On a spraying drone a moulded cover protects the board that commands the pumps, and this part seals the cover to a flat metal plate. Measured from the cover's centre, the flange is 89 x 106 mm with 8 mm corners, and the room inside it is 65 x 98 mm. Four M4 screws at (±39, ±30) pull the cover down. Round each screw the cover has a foot 7 mm in diameter that stops it 1.4 mm above the plate. Both faces are flat to a few tenths of a millimetre. Pressure washing and pesticide reach the joint, and the cover is opened only for repair. The yearly quantity is 4,000.

The feet fix the gap at 1.4 mm, so thickness and softness are what I choose. Closed-cell foam 2 mm thick is squeezed by (2 - 1.4) / 2 = 30%. That closes over a few tenths of unevenness without bowing the flange between only four screws; solid rubber would push back far harder.

It is cut from sheet on a steel-rule die, in one piece, so there is no joint to leak.

The outline and the window follow the flange, which gives 12 mm of foam along the sides and 4 mm across the ends. The holes are 7.2 mm, so the feet pass through and touch the plate. Beside each hole 2.9 mm of foam remain toward the board, and this narrow strip is what keeps water at the screws from getting in.

The part in FreeCAD (millimetres):

```python
"""Driver gasket."""

import FreeCAD as App
import Part
from FreeCAD import Vector

FOAM_T = 2
COVER_FOOT = 7  # round each screw of a cover: it sets the gasket's squeeze
DRIVER_COVER = (70, 102, 48)
DRIVER_COVER_SCREWS = [(x, y) for x in (-39, 39) for y in (-30, 30)]


def oblong(w, h, r):
    """A flat face, w by h, centred on the origin, with corners of radius r."""
    x, y = w / 2, h / 2
    up = Vector(0, 0, 1)
    return Part.Face(Part.Wire([
        Part.makeLine(Vector(-x + r, -y, 0), Vector(x - r, -y, 0)),
        Part.makeCircle(r, Vector(x - r, -y + r, 0), up, 270, 360),
        Part.makeLine(Vector(x, -y + r, 0), Vector(x, y - r, 0)),
        Part.makeCircle(r, Vector(x - r, y - r, 0), up, 0, 90),
        Part.makeLine(Vector(x - r, y, 0), Vector(-x + r, y, 0)),
        Part.makeCircle(r, Vector(-x + r, y - r, 0), up, 90, 180),
        Part.makeLine(Vector(-x, y - r, 0), Vector(-x, -y + r, 0)),
        Part.makeCircle(r, Vector(-x + r, -y + r, 0), up, 180, 270),
    ]))


def driver_flange():
    return oblong(DRIVER_COVER[0] + 19, DRIVER_COVER[1] + 4, 8)


face = driver_flange()
thickness = FOAM_T
hole = COVER_FOOT + 0.2
at = DRIVER_COVER_SCREWS
window = oblong(DRIVER_COVER[0] - 5, DRIVER_COVER[1] - 4, 5)

part = face.extrude(Vector(0, 0, thickness))
for x, y in at:
    part = part.cut(Part.makeCylinder(hole / 2, thickness, Vector(x, y, 0)))
part = part.cut(window.extrude(Vector(0, 0, thickness)))

result = part
Part.show(result)
```
